A rail terminal needs a moving bridge that opens a 16 A neutral for insulation tests. You design the metal bridge; a plastic lever will hold its upper end.

Take the lever's pivot as datum, with v along the terminal and h toward the front. Two copper tongues, each 2.5 wide and 1 thick, lie flat at h -11.5. They point at each other, with their ends at v 0.8 and v 4.8. Each narrows to 1.5 wide over its last 0.7, which leads the bridge on. The lower tongue runs on to v -7.9, so the bridge may stay on it. The lever swings 30° and carries the bridge toward negative v; at least 4 mm must then part it from the upper tongue. The lever's plastic reaches down to h -4.5. The cell is 4.4 mm wide inside.

The bridge must keep itself closed, with no other spring, and stand occasional use over many years indoors. We need 35,000 a year.

The bridge has to conduct, grip and spring at once, so it is a fork folded from 0.5 mm phosphor bronze and tinned. Copper would conduct better but lose its grip.

Two leaves stand 2.0 mm apart inside and straddle the 2.5 mm tongues, so each is sprung 0.25 mm. That should give about 12 N a leaf, to be tested. At the lever's edge a leaf is 4 mm wide, and the stress there is 12 × 7/(4 × 0.5²/6) = 504 MPa, which calls for spring-hard strip.

The fork is 7 mm wide below and laps each tongue by 1.5 mm, 0.8 mm of it at the tongue's full width. Where the current crosses the gap, the two leaves have at least 5 mm² together. Swung 30°, the fork slides along the lower tongue and leaves about 4.5 mm to the upper one.

The back is a half round with a 1 mm inside radius, twice the strip's thickness. A multi-slide folds it in one pass from notched strip.

The part in build123d (millimetres):

```python
"""Disconnect contact. A fork folded from spring strip; each leaf presses on the tongues of the bars with 12 N, and so holds it shut.

Drawn in the terminal's frame: X = v, Y = h, Z across the cell; the lever's pivot stands at X -10.8, Y 21.
"""

from math import atan2, cos, degrees, radians, sin, tan
from build123d import *

TERMINAL_PITCH = 5.2
CURRENT_BAR_H = 9.5
CURRENT_BAR_Z = (0.1, 4.35)
KNIFE_GAP, KNIFE_LAP, KNIFE_H, KNIFE_ROOT, KNIFE_T, KNIFE_TONGUE, KNIFE_PRELOAD = (-10, -6), 1.5, (8.4, 18.9), 16.5, 0.5, 2.5, 0.25
ACROSS_V = Plane.YZ  # sketch in Y and Z, extruded along X


def polar(radius, angle, about=(0, 0)):
    return about[0] + radius * cos(radians(angle)), about[1] + radius * sin(radians(angle))


def bearing(start, end):
    return degrees(atan2(end[1] - start[1], end[0] - start[0]))


def about(middle, width):
    return middle - width / 2, middle + width / 2


def wider(span, by):
    return span[0] - by, span[1] + by


def mid(span):
    return (span[0] + span[1]) / 2


def bent_line(corners, close=False):
    """Lines through (point, radius) corners, each corner rounded by its own radius."""
    points, stops = [Vector(p) for p, _ in corners], []
    for k, (point, (_, radius)) in enumerate(zip(points, corners)):
        if radius:
            back, on = (points[k - 1] - point).normalized(), (points[(k + 1) % len(points)] - point).normalized()
            half = radians(back.get_angle(on)) / 2
            crown = point + (back + on).normalized() * (radius / sin(half) - radius)
            stops.append([point + back * (radius / tan(half)), crown, point + on * (radius / tan(half))])
        else:
            stops.append([point])
    with BuildLine() as line:
        for stop, following in zip(stops, stops[1:] + stops[:close]):
            if len(stop) == 3:
                ThreePointArc(*stop)
            if (following[0] - stop[-1]).length > 1e-6:
                Line(stop[-1], following[0])
    return line.wire()


def outline(*corners):
    """A polygon; a third number rounds that corner."""
    edge = bent_line([(c[:2], c[2] if len(c) > 2 else 0) for c in corners], close=True)
    with BuildSketch() as sketch:
        make_face(edge.edges())
    return sketch.sketch


def strip(path, thickness, radius):
    """The section of a strip that is bent along a centre line, with one inside radius."""
    sides = []
    for side in (1, -1):
        corners = []
        for k, point in enumerate(path):
            before = bearing(path[k - 1], point) if k else bearing(point, path[1])
            after = bearing(point, path[k + 1]) if k < len(path) - 1 else before
            turn = (after - before + 180) % 360 - 180
            corner = polar(side * thickness / 2 / cos(radians(turn / 2)), before + turn / 2 + 90, point)
            corners.append((*corner, (radius if turn * side > 0 else radius + thickness) if turn else 0))
        sides.append(corners)
    return outline(*sides[0], *reversed(sides[1]))


def pad(sketches, start, end, draft=0, plane=Plane.XY, mode=Mode.ADD):
    """Extrudes sketches from one level of a plane to another; with draft they narrow on the way."""
    level = plane.offset(start)
    way = level.z_dir * (1 if end > start else -1)
    faces = [level * face for sketch in (sketches if isinstance(sketches, list) else [sketches]) for face in sketch.faces()]
    faces = [face if face.normal_at().dot(way) > 0 else -face for face in faces]
    if draft:
        add([tapered(face, way * abs(end - start), draft) for face in faces], mode=mode)
    else:
        extrude(faces, amount=abs(end - start), dir=way, mode=mode)


def tapered(face, way, angle):
    with BuildPart() as prism:
        extrude(face, amount=way.length, dir=way.normalized())
        walls = [f for f in prism.faces() if abs(f.normal_at().dot(way.normalized())) < 0.5]
        draft(walls, Plane(face.center(), z_dir=way), angle)
    return prism.solid()


def pocket(sketches, start, end, draft=0, plane=Plane.XY):
    pad(sketches, start, end, draft, plane, Mode.SUBTRACT)


(low, high), (toe, crown), leaves = wider(KNIFE_GAP, KNIFE_LAP), KNIFE_H, about(mid(CURRENT_BAR_Z), KNIFE_TONGUE - 2 * KNIFE_PRELOAD + KNIFE_T)
back, neck = crown - KNIFE_T / 2, high - 3
with BuildPart() as piece:
    pad(strip([(toe, leaves[0]), (back, leaves[0]), (back, leaves[1]), (toe, leaves[1])], KNIFE_T, 2 * KNIFE_T), low, high, plane=ACROSS_V)
    pocket(outline((high, CURRENT_BAR_H + 1), (high, crown), (neck, crown), (neck, KNIFE_ROOT)), 0, TERMINAL_PITCH)

result = piece.part
```
